An automaton's smith lifts a horseshoe off his anvil and lays it back before each blow; this cam drives that lift through a push rod. All heights are from the shaft's axis: the rod's flat foot, 14 mm across, must rest at 9 mm and rise to 12 mm once a turn. The shaft is 12 mm thick, has a flat 3.6 mm from its axis and turns clockwise as seen from the front. The foot must be down again before the side opposite the flat passes the top. Along the shaft, from the box's middle toward the back, the rod stands at 15.5 mm, and there is room from 0.1 to 18.8 mm. The load is 0.1 N at up to 60 rpm, waxed, indoors. The yearly number is 100.

The lift is small and should look calm, so one cosine lobe of 3 mm, 150° wide, sits on a round base of 9 mm radius. Its peak is a quarter turn ahead of the side opposite the flat. The foot is down 75° after the peak, which leaves 15° in hand.

For a flat foot the lobe must stay convex. At the peak its radius of curvature is 12 - 1.5 x (180/75)² = 3.4 mm, so there is no point to wear. Contact wanders at most 1.5 x 2.4 = 3.6 mm from the rod's axis, well inside the foot.

The disc is 6 mm thick under the rod. A hub of 15 mm runs toward the box's middle and makes the bore 18.4 mm long, so the disc can't tilt much on its 0.2 mm of play. The bore's lead-in is at the disc's face, where the shaft enters.

PLA, printed disc down, gives an upright running edge without tooling.

The part in FreeCAD (millimetres):

```python
"""Tongs cam, as seen from the front with the shaft's flat down.

The origin is on the shaft's axis at the disc's back face, 18.5 mm behind the box's middle; z points to the front.
"""

from math import asin, cos, pi, radians, sin
import FreeCAD as App
import Part
from FreeCAD import Vector

KEY_PLAY = 0.2  # on the diameter
LEAD_IN = 0.4
FLAT = 3.6
SHAFT_D = 12
CAM_T = 6
CAM_L = 18.4
HUB_D = 15
LOBE_R, LOBE_LIFT, LOBE_HALF, LOBE_ANGLE = 9, 3, 75, 0


def polar(r, angle):
    return Vector(r * cos(radians(angle)), r * sin(radians(angle)), 0)


def lobe_lift(angle):
    """How far the tongs cam lifts a flat foot at an angle from its peak."""
    return LOBE_LIFT * (1 + cos(pi * min(abs(angle) / LOBE_HALF, 1))) / 2


def lobe_point(angle):
    """Where the tongs cam touches the flat foot at an angle from its peak."""
    rate = -LOBE_LIFT / 2 * pi / radians(LOBE_HALF) * sin(pi * angle / LOBE_HALF)
    return polar(LOBE_R + lobe_lift(angle), LOBE_ANGLE + angle) + polar(rate, LOBE_ANGLE + angle + 90)


def d_section(d, flat, z):
    """A circle with a flat at its bottom."""
    r = d / 2
    a = asin(flat / r)
    x = r * cos(a)
    arc = Part.Circle(Vector(0, 0, z), Vector(0, 0, 1), r).toShape(-a, pi + a)
    line = Part.LineSegment(Vector(-x, -flat, z), Vector(x, -flat, z)).toShape()
    return Part.Wire([arc, line])


def d_bore(d, flat, play, length):
    """A bore for a D section, from z = 0 to length, with a lead-in at z = 0, where the shaft enters."""
    sections = []
    for z, ease in ((0, LEAD_IN), (LEAD_IN, 0), (length, 0)):
        sections.append(d_section(d + play + 2 * ease, flat + play / 2 + ease, z))
    return Part.makeLoft(sections, True, True)


lobe = Part.BSplineCurve()
lobe.interpolate([lobe_point(a) for a in range(-LOBE_HALF, LOBE_HALF + 1, 5)])
back = Part.Arc(
    polar(LOBE_R, LOBE_ANGLE + LOBE_HALF),
    polar(LOBE_R, LOBE_ANGLE + 180),
    polar(LOBE_R, LOBE_ANGLE - LOBE_HALF),
)
profile = Part.Face(Part.Wire([lobe.toShape(), back.toShape()]))

cam = profile.extrude(Vector(0, 0, CAM_T))
cam = cam.fuse(Part.makeCylinder(HUB_D / 2, CAM_L)).removeSplitter()
cam = cam.cut(d_bore(SHAFT_D, FLAT, KEY_PLAY, CAM_L))

result = cam
Part.show(result)
```
